Machine builders plug their gripper's air and signals into a panel on top of a robot's outer arm. The cable conduit ends in the same panel. 120 are needed a year, for dry halls.

Datum: elbow axis, x forward.

- To be fitted: three M12 air unions, one M12 push button and one 15-pole D-sub socket with screws 33.3 mm apart. Their places are free.
- Conduit fitting: M32 × 1.5 with a locknut, at (8, 0).
- Support: four posts with M4 threads at (0, ±38.5) and (36, ±38.5), cut to suit the panel.
- A cover's tongue lies on the panel and is held by an M4 screw at (−24, 0), without a nut.
- The panel lies flush in the hood's deck, which is 96 mm wide and slopes up from x = 102.
- A hand may push with 100 N on any connector.

Connectors get changed and scratched here, so I choose bare stainless sheet over painted aluminium. It is a flat laser-cut blank, 2.28 mm thick.

The main field runs from x = −7.5 to 94 and is 85 mm wide. It stays inside the deck and ends 8 mm before the slope. A round of 30 mm radius surrounds the conduit hole, and a small tab behind it carries the tongue's screw. Its M4 thread is cut straight into the sheet, about three turns, enough for a cover.

The unions stand at (50, 30), (72, 30) and (56, 8), the button at (78, 6) and the socket at (68, −24), all ahead of the conduit.

That part overhangs the front posts. A 100 N push on the button, 42 mm out, gives 100 × 42 / (76 × 2.28² / 6) = 64 MPa across the post holes, well below the yield of 304.

The model, in CadQuery:

```python
"""User panel."""

import cadquery as cq

SHEET = 2.28
CLEAR = {3: 3.4, 4: 4.5, 5: 5.5, 6: 6.6, 10: 11}


def both(points):
    """The points and their mirror images across x = 0."""
    return [(s * x, y) for x, y in points for s in (1, -1)]


def pair(points):
    """The points and their mirror images across y = 0."""
    return [(x, s * y) for x, y in points for s in (1, -1)]


DSUB_SCREWS, DSUB_CUTOUT = both([(16.65, 0)]), (27.4, 11.4)  # D-sub, shell size A
CONDUIT_THREAD = 32
TONGUE_SCREW = (-24, 0)
FITTING_X, DECK_UNIONS, DECK_BUTTON, DECK_DSUB = 8, [(50, 30), (72, 30), (56, 8)], (78, 6), (68, -24)
PANEL_X, PANEL_HALF = (-7.5, 94), 42.5
POSTS = pair([(0, 38.5), (36, 38.5)])


def rounded_plate(width, height, radius, centre):
    return (
        cq.Workplane("XY", origin=(centre[0], centre[1], 0))
        .rect(width, height)
        .extrude(SHEET)
        .edges("|Z")
        .fillet(radius)
    )


def panel_plate():
    fitting = cq.Workplane("XY", origin=(FITTING_X, 0, 0)).circle(30).extrude(SHEET)
    return (
        rounded_plate(PANEL_X[1] - PANEL_X[0], 2 * PANEL_HALF, 6, (sum(PANEL_X) / 2, 0))
        .union(fitting)
        .edges("|Z")
        .edges(cq.selectors.BoxSelector((PANEL_X[0] - 1, -30, -1), (PANEL_X[0] + 1, 30, SHEET + 1)))
        .fillet(4)
    )


def make_user_panel():
    return (
        panel_plate()
        .union(rounded_plate(14, 20, 3, TONGUE_SCREW))  # under the cover's tongue
        .cut(rounded_plate(*DSUB_CUTOUT, 2, DECK_DSUB))
        .faces(">Z")
        .workplane(origin=(0, 0, SHEET))
        .pushPoints([(FITTING_X, 0)])
        .hole(CONDUIT_THREAD + 0.5)
        .pushPoints(POSTS)
        .hole(CLEAR[4])
        .pushPoints(DECK_UNIONS + [DECK_BUTTON])
        .hole(12.5)
        .pushPoints([(DECK_DSUB[0] + x, DECK_DSUB[1] + y) for x, y in DSUB_SCREWS])
        .hole(CLEAR[3])
        .pushPoints([TONGUE_SCREW])
        .hole(4)
    )


result = make_user_panel()
```
